- Spine of a piezo linear actuator, 200 a year. Datum: actuator's rear face, rod axis; z up.
- Ends: cap at x 5; collar cup, 22.9 bore, 14 deep, floor x 102.5. Each has three M2 screws, 19.5 circle, one up. Cover tube: 23 bore.
- Moving inside: 10.98 ring, x 49.5–84.5; 10.6 carriage, back to 34.5; 4 x 3 runner, back to 3.5; 3 mm anti-turn pin at -y, stopping at 68.5, its 5 mm head at y -8.6 to -10.6.
- Drive modules 17 x 8 at x 42, seats y ±8. From each a 3 mm wide flex tail rises at x 42, y ±5.9 to the boards. M1.6 screws: x 31, 53 (-y, located); x 28, 56 and x 56, z ±4 (+y, floating on a blade free over x 50.5–54).
- Boards at z 7, M1.6 at (37.5, 3.6), (54, -3.9), (63.5, 3.6), (80.8, -3.6); sensor 4 x 4 at x 68.
- Cables 3 and 2.5 at y -3.5, 3.5; clamp x 18, M1.6 at y ±7.2. The 3 mm cable's eight 0.4 mm cores run on beside the boards, which are 11.2 wide, to the sensor's board.
- 70 N module preload, 15 N axial.

One piece ties modules, guide and collar together, so their alignment comes from machining. I turn it from 303 bar to 22.87 mm, which pilots in the cup and lets the tube slide over.

- The 11 mm bore is reamed H7 for the ring. Behind it, a 6 mm bore clears the runner's 5 mm diagonal.
- Flats at y ±8 seat the modules. They are held to 0.03 mm, because they set the preload.
- The -y window is 17.1 x 8.1 mm and locates its module. The +y window is 17.6 x 8.6 mm and leaves its module free; a 0.5 mm relief clears the blade.
- The pin's 3.05 mm slot is open to the front, so the moving parts slide in assembled. Its rear end is the stop.
- The top flat leaves 1.5 mm over the bore and has a window for the sensor.
- A deck at z 4 has a rounded bed for each cable.

The part in CadQuery (millimetres):

```python
"""Chassis. The spine: it takes the axial load from the legs to the collar, guides the slide ring, and carries boards and cable clamp on its top."""

import cadquery as cq
from math import cos, radians, sin, tan

TRAVEL = 30
OVERRUN = 0.5  # to the hard stop at each end
M1_6 = (1.6, 0.35, 1.25)
M2 = (2, 0.4, 1.6)
EDGE = 0.3  # broken edges and lead-ins
LENGTH = 119
TUBE_D = 25
SEAT_D = 22.87
CAP_T = 3.5
CAP_STEP = 1.5
COLLAR_L = 18
NOSE_L = 12.5
CUP_DEPTH = 14  # the collar takes the chassis this deep; its floor is the front stop
SHOULDER_X = LENGTH - NOSE_L
COLLAR_X = SHOULDER_X - COLLAR_L
END_CIRCLE = 19.5  # three M2 screws at each end, one on the cable side
END_SCREWS = [(END_CIRCLE / 2 * sin(radians(a)), END_CIRCLE / 2 * cos(radians(a))) for a in (0, 120, 240)]
END_TAP, END_DRILL = 5.6, 7
FLOOR_X = COLLAR_X + CUP_DEPTH
ROD_X = FLOOR_X - OVERRUN - TRAVEL  # the rod's rear end in its rear position
FLANGE_T, SHANK_L = 1, 4
RUNNER_T = 3
PIN_D = 3
PIN_BACK = FLANGE_T + SHANK_L / 2
DRIVE_X = 42
LEG_H = 4
PAD_T = 0.5
BASE_L, BASE_W, BASE_T, BASE_R = 17, 8, 2, 2
LEG_TIP = RUNNER_T / 2 + PAD_T
LEG_ROOT = LEG_TIP + LEG_H
SIDE = LEG_ROOT + BASE_T  # the chassis' side faces
BASE_SPAN = 22
DRIVE_SPAN = 28  # between the adjusting screws
BLADE_FREE = 3.5
BLADE_SCREWS = 8
BLADE_RELIEF, BLADE_RELIEF_L = 0.5, 5  # the chassis is cut away under the blade's free length
CHASSIS_X = CAP_T + CAP_STEP
BORE_D, BORE_X, TAIL_BORE_D, DRILL_POINT = 11, 30.5, 6, 140  # the bore is reamed H7 for the slide ring
TOP, BOTTOM = 7, 7.5
FLATS_X = (24, 84)
DECK, DECK_X = 4, 29
POST_W, POST_X, POST_R = 3.8, 10, 1
PILOT_PLAY, FLOAT_PLAY, WINDOW_FLOOR = 0.1, 0.6, 3
WINDOWS = {side: (BASE_L + play, BASE_W + play) for side, play in ((-1, PILOT_PLAY), (1, FLOAT_PLAY))}
RELIEF_X = DRIVE_X + (BASE_L - BLADE_RELIEF_L) / 2 + BLADE_FREE
TAIL_SLOT_W, TAIL_SLOT_FLOOR = 4, 5.3
STOP_SLOT_W, CHANNEL_W = PIN_D + 0.05, 5.6
STOP_X = ROD_X - PIN_BACK - OVERRUN  # the slot's end is the rear stop
GROOVE_Y, GROOVE_W, GROOVE_FLOOR, GROOVE_X = -6.45, 1.5, 5, 60
SENSOR_X, SENSOR_WINDOW, SENSOR_WINDOW_R = 68, (6, 5), 1.6
SMALL_TAP, SMALL_DRILL = 3.3, 4.5
EXIT_PITCH = 7
SENSOR_CABLE_D, MOTOR_CABLE_D = 3, 2.5
EXITS = [(-EXIT_PITCH / 2, SENSOR_CABLE_D), (EXIT_PITCH / 2, MOTOR_CABLE_D)]
BED_XS, SQUEEZE = (11, 25), 0.25  # bed and clamp each take this off the jackets, 17 and 20% in all
CLAMP_X = 18
CLAMP_SPAN = 14.4
JUNCTION_SCREWS = [(37.5, 3.6), (54, -3.9)]  # the slide ring passes under the front one's tip
ENCODER_SCREWS = [(63.5, 3.6), (80.8, -3.6)]


def half_section(*points):
    """The outline of a turned piece, from (x, diameter) pairs."""
    return cq.Workplane("XY").polyline([(x, d / 2) for x, d in points]).close()


def facing(axis, at):
    """A workplane that looks out along +X or -X; its own x and y are the actuator's Y (or -Y) and Z."""
    return cq.Workplane(cq.Plane(origin=(at, 0, 0), xDir=(0, axis, 0), normal=(axis, 0, 0)))


def flank(side, at=0):
    """A workplane beside the runner, centred on the drive, looking out along +Y or -Y; its own y is the actuator's Z."""
    return cq.Workplane(cq.Plane(origin=(DRIVE_X, side * at, 0), xDir=(-side, 0, 0), normal=(0, side, 0)))


def rounded(length, width, radius):
    """A rectangle with rounded corners."""
    return cq.Sketch().rect(length, width).vertices().fillet(radius)


def tapped(plane, points, thread, tap, drill):
    """Blind tapped holes, each with its core drilled deeper than the thread."""
    return (
        plane.pushPoints(points).circle(thread[0] / 2).extrude(-tap)
        .pushPoints(points).circle(thread[2] / 2).extrude(-drill)
    )


front, far = FLOOR_X, TUBE_D
cone = (BORE_D - TAIL_BORE_D) / 2 / tan(radians(DRILL_POINT / 2))
chassis = half_section(
    (CHASSIS_X, TAIL_BORE_D), (CHASSIS_X, SEAT_D - 2 * EDGE), (CHASSIS_X + EDGE, SEAT_D),
    (front - 2 * EDGE, SEAT_D), (front, SEAT_D - 4 * EDGE), (front, BORE_D + 4 * EDGE), (front - 2 * EDGE, BORE_D),
    (BORE_X, BORE_D), (BORE_X - cone, TAIL_BORE_D),
).revolve(360, (0, 0, 0), (1, 0, 0))

# Four flats
chassis = chassis.cut(
    cq.Workplane("YZ", origin=(FLATS_X[0], 0, 0))
    .circle(far)
    .moveTo(0, (TOP - BOTTOM) / 2).rect(2 * SIDE, TOP + BOTTOM)
    .extrude(FLATS_X[1] - FLATS_X[0])
)

# Cable deck, round the post of the cap's upper screw
deck = cq.Workplane("XY", origin=(0, 0, DECK))
post = deck.placeSketch(rounded(2 * POST_X, POST_W, POST_R)).extrude(far)
chassis = chassis.cut(deck.rect(2 * DECK_X, far).extrude(far).cut(post))
for y, d in EXITS:
    r = d / 2
    k = r * cos(radians(45))
    chassis = chassis.cut(
        cq.Workplane("XY", origin=(0, y, DECK + SQUEEZE))
        .moveTo(BED_XS[0] - r, 0)
        .threePointArc((BED_XS[0] - k, k), (BED_XS[0], r))
        .lineTo(BED_XS[1], r)
        .threePointArc((BED_XS[1] + k, k), (BED_XS[1] + r, 0))
        .close()
        .revolve(360, (0, 0, 0), (1, 0, 0))
    )

# Open groove for the sensor cores, beside the boards, and the sensor's window
chassis = chassis.cut(
    cq.Workplane("XY", origin=((FLATS_X[0] + GROOVE_X) / 2, GROOVE_Y, GROOVE_FLOOR))
    .slot2D(GROOVE_X - FLATS_X[0] + GROOVE_W, GROOVE_W)
    .extrude(far)
)
chassis = chassis.cut(
    cq.Workplane("XY", origin=(SENSOR_X, 0, 0))
    .placeSketch(rounded(*SENSOR_WINDOW, SENSOR_WINDOW_R))
    .extrude(far)
)

# Windows for the fixed and the floating module, each with a slot for its flex tail, and the relief under the blade
for side, (length, width) in WINDOWS.items():
    window = rounded(length, width, BASE_R)
    chassis = (
        chassis
        .cut(flank(side, WINDOW_FLOOR).placeSketch(window).extrude(far))
        .cut(flank(side, SIDE - EDGE).placeSketch(window).extrude(EDGE, taper=-45))
        .cut(flank(side, TAIL_SLOT_FLOOR).moveTo(0, far / 2).rect(TAIL_SLOT_W, far).extrude(far))
    )
chassis = chassis.cut(
    flank(1, SIDE - BLADE_RELIEF).moveTo(DRIVE_X - RELIEF_X, 0).rect(BLADE_RELIEF_L, far).extrude(far)
)

# Slot for the stop pin and channel for its head, open to the front
stop_l = 2 * (front - STOP_X)
chassis = (
    chassis
    .cut(flank(-1).moveTo(front - DRIVE_X, 0).slot2D(stop_l + STOP_SLOT_W, STOP_SLOT_W).extrude(far))
    .cut(flank(-1).moveTo(front - DRIVE_X, 0).polygon(4, STOP_SLOT_W + 4 * EDGE).extrude(far))
    .cut(flank(-1, SIDE).moveTo(front - DRIVE_X, 0).slot2D(stop_l + CHANNEL_W, CHANNEL_W).extrude(far))
)

# Tapped holes: through the walls, into the deck, and in both ends
for side, span in ((-1, BASE_SPAN), (1, DRIVE_SPAN)):
    chassis = chassis.cut(
        flank(side).pushPoints([(-span / 2, 0), (span / 2, 0)]).circle(M1_6[0] / 2).extrude(far)
    )
chassis = chassis.cut(
    flank(1, WINDOW_FLOOR - 1)
    .pushPoints([(-DRIVE_SPAN / 2, -BLADE_SCREWS / 2), (-DRIVE_SPAN / 2, BLADE_SCREWS / 2)])
    .circle(M1_6[0] / 2)
    .extrude(far)
)
chassis = chassis.cut(
    cq.Workplane("XY", origin=(0, 0, WINDOW_FLOOR - 1))
    .pushPoints(JUNCTION_SCREWS + ENCODER_SCREWS)
    .circle(M1_6[0] / 2)
    .extrude(far)
)
clamp_screws = [(CLAMP_X, -CLAMP_SPAN / 2), (CLAMP_X, CLAMP_SPAN / 2)]
chassis = chassis.cut(
    tapped(cq.Workplane("XY", origin=(0, 0, DECK)), clamp_screws, M1_6, SMALL_TAP, SMALL_DRILL)
)
for end in (facing(-1, CHASSIS_X), facing(1, front)):
    chassis = chassis.cut(tapped(end, END_SCREWS, M2, END_TAP, END_DRILL))

result = chassis
```
